A level sensor stands upright in a horizontal copper tube, 54 mm outside with a 2 mm wall, that collects condensate under air at up to 14 bar. The sensor has a G1/2 thread 20 mm long that is screwed in with anaerobic sealant, a shoulder that should sit about 43.5 mm above the tube's axis, and a 10 mm rod that hangs down into the tube; this part joins the sensor to a 42.1 mm hole in the tube's top and must let the sensor be replaced. The need is 60 a year.

The sensor must unscrew, while the joint to the tube is permanent. So I make a threaded ring that is silver brazed into the hole, in C360 brass, which brazes to copper, machines freely and stands up to water.

It is 42 mm outside, which leaves 0.1 mm of play for the braze, and 30 mm long. A square-cut end this wide passes the curved wall all round once it is √(25² − 21²) = 13.6 mm above the axis. Adding 30 mm puts the top at 43.6 mm, where the sensor's shoulder belongs.

The G1/2 thread runs right through, so the sensor's full 20 mm engages and its rod passes below. Pressure pushes on the boss with 1.4 × 1,385 = 1.9 kN, and even 2 mm of braze depth round it carries that at about 7 MPa. It is turned, tapped and parted from bar in one chucking.

CAD program (FreeCAD, mm):

```python
"""Sensor boss. The origin is in the middle of its lower end, 13.6 mm above the tube's axis; z points up."""

import FreeCAD as App
import Part
from FreeCAD import Vector

G12 = (20.955, 1.814)
SUCTION = (42, 1.5)

BOSS_L = 30
boss = (SUCTION[0], BOSS_L)
thread = G12

outer = Part.makeCylinder(boss[0] / 2, boss[1])
bore = Part.makeCylinder(thread[0] / 2, boss[1] + 2, Vector(0, 0, -1))

result = outer.cut(bore)
Part.show(result)
```
